- Lever that turns a rover's front wheel carrier about its upright pin; one on the left, one on the right.
- Datum: the pin's axis, at the carrier's underside.
- Carrier: 25 mm wide, rounded about the pin, and reaching 27 mm outward from it. Two M3 threads, 18 mm outward, 8 mm to the front and rear.
- Tie-rod ball: held by an M3 screw from above, 40 mm rearward and 16 mm inward. Its seat is level with the carrier's underside.
- The fixed pin, 10.5 mm thick here, passes through.
- Room: a deck lies 8.1 mm below the carrier; screw heads take 1.65 mm.
- Load: up to 150 N along the tie rod, roughly crosswise to the rover.
- Motion: 25° one way, 21° the other.
- Dry use; 1,200 a year.

All the seats lie in one plane, so the arm can be flat: laser-cut S235, 3 mm thick, tumbled and zinc plated. Under the carrier it takes 3 mm of the 8.1 mm, and 3.4 mm stays free below the screw heads.

The lever is 10 mm wide. At its root, 30 mm from the ball, the tie rod bends it by 150 x 30 = 4.5 N m. Over a section modulus of 50 mm³ that is 90 MPa, against a yield of 235. Steel also lets the ball's screw thread straight into the plate: 3 mm is six turns of M3.

A 13.5 mm hole clears the pin by 1.5 mm all round. The two carrier holes lie evenly about the pin, and the thread goes right through, so the same piece turned over serves the other side.

CAD program (CadQuery, mm):

```python
"""Steering arm. From the pin's axis x runs rearward and y outward; z = 0 is the middle of the plate, 1.5 mm below the carrier's underside."""

import math

import cadquery as cq

SIDES = (-1, 1)
CLEAR = {2: 2.4, 2.5: 2.9, 3: 3.4, 4: 4.5, 5: 5.5}  # clearance holes, ISO 273 medium
KNUCKLE = 25
KNUCKLE_REACH = 27
KNUCKLE_WAIST = 13.5
ARM_T = 3
ARM_END = (40, -16)
ARM_SCREWS = [(s * 8, 18) for s in SIDES]

plate = (
    cq.Workplane("XY")
    .center(0, KNUCKLE_REACH / 2 - KNUCKLE / 4 - 2)
    .rect(KNUCKLE, KNUCKLE_REACH + KNUCKLE / 2 - 4)
    .extrude(ARM_T / 2, both=True)
    .edges("|Z")
    .fillet(5)
)

lever = (
    cq.Workplane("XY")
    .center(ARM_END[0] / 2, ARM_END[1] / 2)
    .slot2D(math.hypot(*ARM_END) + 10, 10, math.degrees(math.atan2(ARM_END[1], ARM_END[0])))
    .extrude(ARM_T / 2, both=True)
)

arm = (
    plate.union(lever)
    .faces(">Z")
    .workplane(origin=(0, 0, 0))
    .pushPoints([(0, 0)])
    .hole(KNUCKLE_WAIST)
    .pushPoints(ARM_SCREWS)
    .hole(CLEAR[3])
    .pushPoints([ARM_END])
    .hole(3)
)

result = arm
```
